The side doors of a sheet-steel cabinet hang on concealed pins. This part is the fixed half of each hinge, on the cabinet's rear post.

Measured from the pin's axis, x outward and y rearward:
- The post's front face is at y = 32.7 and spans x -29.3 to 8.8. It is steel tube with a 1.5 mm wall.
- The pin is a shoulder screw with an M5 thread 8 mm long, screwed in from above.
- The door is 1.2 mm sheet with its outer face at x = 10 and its rear edge at y = 10. It opens 90 degrees, and its edge swings inward past the pin.
- The door weighs 5.2 kg with its latch and is 961 mm wide. Its two pins are 470 mm apart, and one may carry all the weight.

Four per machine, 400 a year, for left and right doors.

A straight bar from pin to post would stand where the door's edge goes. That edge sweeps a 14.1 mm radius and ends at x = -10 when the door is open. The lug therefore runs inward from the pin, turns at x = -16 and reaches the post as a 10 mm wide leg. The open door's inner face clears the inward arm by 1.8 mm.

Laser-cut S235 plate gives the crank in one flat piece and welds to the post. At 6.35 mm it holds about eight turns of M5. If one lug carries the whole door, 51 N × 32.7 mm bends the leg at its weld to about 25 MPa. The open door also pulls its upper pin outward with about 51 N, which adds 16 MPa.

The boss round the thread is only 14 mm across, so it stays inside the door's inner face as that turns about the pin. The plate is flat and tapped through, so it serves both sides.

The part in build123d (millimetres):

```python
"""Hinge lug."""

from functools import cache
from build123d import *

SKIN = 1.21
THICK = 6.35
TUBE = 38.1
DEPTH = 1100
RAIL_Y = (SKIN + TUBE / 2, DEPTH - SKIN - TUBE / 2)
DOOR_Y = (75, 1040)
GAP = 2
HINGE_IN = 10
X, Y, Z = Vector(1, 0, 0), Vector(0, 1, 0), Vector(0, 0, 1)
CUT = Mode.SUBTRACT
ON_FLOOR = (Align.CENTER, Align.CENTER, Align.MIN)
PLAN = Plane.XY


def outline(points):
    """A polygon; a third number rounds that corner."""
    if sum(a[0] * b[1] - b[0] * a[1] for a, b in zip(points, points[1:] + points[:1])) < 0:
        points = points[::-1]
    with BuildSketch() as sketch:
        Polygon(*[p[:2] for p in points], align=None)
        for p in points:
            if len(p) > 2:
                fillet(sketch.vertices().sort_by_distance((p[0], p[1], 0))[0], p[2])
    return sketch.sketch


def prism(sketch, plane, start, end, mode=Mode.ADD, taper=0):
    extrude(plane.offset(start) * sketch, amount=end - start, dir=plane.z_dir, taper=taper, mode=mode)


def at(origin, z=Z, x=None):
    z = Vector(z)
    return Location(Plane(origin, x if x is not None else Y if abs(z.X) > 0.9 else X - z * (z.X / z.dot(z)), z))


def pins(d, starts, way, length, mode=Mode.ADD):
    with Locations(*[at(p, way) for p in starts]):
        Cylinder(d / 2, length, align=ON_FLOOR, mode=mode)


def holes(d, mouths, way, depth):
    pins(d, mouths, way, depth, CUT)


def through(d, spots, top, depth=None):
    """Holes down from the height top."""
    holes(d, [(x, y, top) for x, y in spots], -Z, depth or top)


HINGE_Y = DOOR_Y[1] - GAP - HINGE_IN
HINGE_BOSS = 7


@cache
def make_hinge_lug():
    """Welded to a rear post; x runs outward from the pin. Its crank leaves room for the door's edge, which swings in."""
    post, r = RAIL_Y[1] - TUBE / 2 - HINGE_Y, HINGE_BOSS
    with BuildPart() as lug:
        prism(outline([(r, -r, r - 1), (r, r, r - 1), (-16, r, 2), (-16, post), (-26, post), (-26, -r, 8)]), PLAN, -THICK / 2, THICK / 2)
        through(5, [(0, 0)], THICK / 2, THICK)
    return lug.part


result = make_hinge_lug()
```
